A steel pin locks the sliding crossbar of a toilet frame. Your part keeps that pin in place and gives the fingers something to pull.

The pin stands vertically through a level tube, 25 mm in diameter. Datum: the tube's axis at the pin. The pin is 6 mm thick, with a head 8 mm across from 13.8 to 15.6 mm above the datum; its tip reaches 20 mm below. The pin and your part must stay together for good. Along the tube there is 9 mm of room on one side of the pin before a guide ring.

The crossbar's forces go through the pin alone. Your part must only stop the pin working upward, go on with a push of the thumb, and come off without tools for the rare change of width. 160,000 a year, in damp surroundings.

The part has to spring open and shut, so I choose acetal, which recovers well from bending and takes up little water. It is moulded round the pin's head, which joins the two without a further step.

An open ring with a 2.8 mm wall wraps 123° each way from the top. Its mouth is about 21.5 mm, 3.5 mm narrower than the tube, so the arms must spread before the clip can lift. The pin's tip passes down through the open mouth.

The arms end in lips 2.4 mm thick that stand about 2 mm proud, for a finger and thumb to catch. The ring is 15 mm wide, so each half takes 7.5 of the 9 mm available.

A crown on top closes over the head, with 1.6 mm of plastic above it and 1.3 mm between its underside and the tube. That lower layer pulls the pin up when the clip is lifted.

The model, in CadQuery:

```python
"""Clip. The crown holds the pin's head."""

import math

import cadquery as cq

HOOP_D = 25
PIN_D, PIN_TIP, PIN_TIP_R = 6, 20, 2.4
PIN_NECK, PIN_HEAD_D, PIN_HEAD_H = 13.8, 8, 1.8  # head inside the clip's crown
CLIP_W, CLIP_WALL, CLIP_WRAP = 15, 2.8, 123  # each arm wraps this far from the crown
LIP_L, LIP_T, LIP_R = 4.8, 2.4, 0.8
CROWN_D, CROWN_TOP = 10, 17.2
DRAFT = 0.6  # of moulded walls


def pin_profile():
    """Half the pin, about the axis of the socket that it passes through."""
    r, head, top = PIN_D / 2, PIN_HEAD_D / 2, PIN_NECK + PIN_HEAD_H
    f = 0.4
    return (
        cq.Workplane("XZ")
        .moveTo(0, -PIN_TIP)
        .lineTo(r - PIN_TIP_R, -PIN_TIP)
        .tangentArcPoint((PIN_TIP_R, PIN_TIP_R))
        .lineTo(r, PIN_NECK - f)
        .tangentArcPoint((f, f))
        .lineTo(head - f, PIN_NECK)
        .tangentArcPoint((f, f))
        .lineTo(head, top - f)
        .tangentArcPoint((-f, f))
        .lineTo(0, top)
        .close()
    )


def make_pin():
    return pin_profile().revolve(360, (0, 0), (0, 1))


def clip_body():
    """An open ring about x with turned-out lips and a crown."""
    r = HOOP_D / 2
    outer = r + CLIP_WALL
    wrap = math.radians(CLIP_WRAP)

    # One lip's corners, as distances along and above the end of the arm
    corners = [(r, 0), (r + LIP_L, 0), (r + LIP_L, LIP_T), (math.sqrt(outer**2 - LIP_T**2), LIP_T)]
    right = [
        (u * math.sin(wrap) - v * math.cos(wrap), u * math.cos(wrap) + v * math.sin(wrap))
        for u, v in corners
    ]
    left = [(-x, y) for x, y in reversed(right)]

    ring = (
        cq.Workplane("YZ")
        .moveTo(*right[0])
        .lineTo(*right[1])
        .lineTo(*right[2])
        .lineTo(*right[3])
        .threePointArc((0, outer), left[0])
        .lineTo(*left[1])
        .lineTo(*left[2])
        .lineTo(*left[3])
        .threePointArc((0, r), right[0])
        .wire()
        .val()
    )
    outline = cq.Face.makeFromWires(ring)
    outline = outline.fillet2D(LIP_R, outline.Vertices())
    clip = (
        cq.Workplane("YZ")
        .add(outline.outerWire())
        .toPending()
        .extrude(CLIP_W / 2, taper=DRAFT)
        .faces(">X")
        .edges()
        .fillet(0.5)
        .mirror("YZ", union=True)
    )

    # The crown's domed top is centred on the z axis
    rise = 0.8
    dome_r = ((CROWN_D / 2) ** 2 + rise**2) / (2 * rise)
    half = math.asin(CROWN_D / 2 / dome_r) / 2
    crown = (
        cq.Workplane("XZ")
        .moveTo(0, CROWN_TOP)
        .lineTo(0, r + 0.5)
        .lineTo(CROWN_D / 2 + 2, r + 0.5)
        .lineTo(CROWN_D / 2, CROWN_TOP - rise)
        .threePointArc(
            (dome_r * math.sin(half), CROWN_TOP - dome_r * (1 - math.cos(half))),
            (0, CROWN_TOP),
        )
        .wire()
        .revolve(360, (0, 0), (0, 1))
    )
    return clip.union(crown)


result = clip_body().cut(make_pin())
```
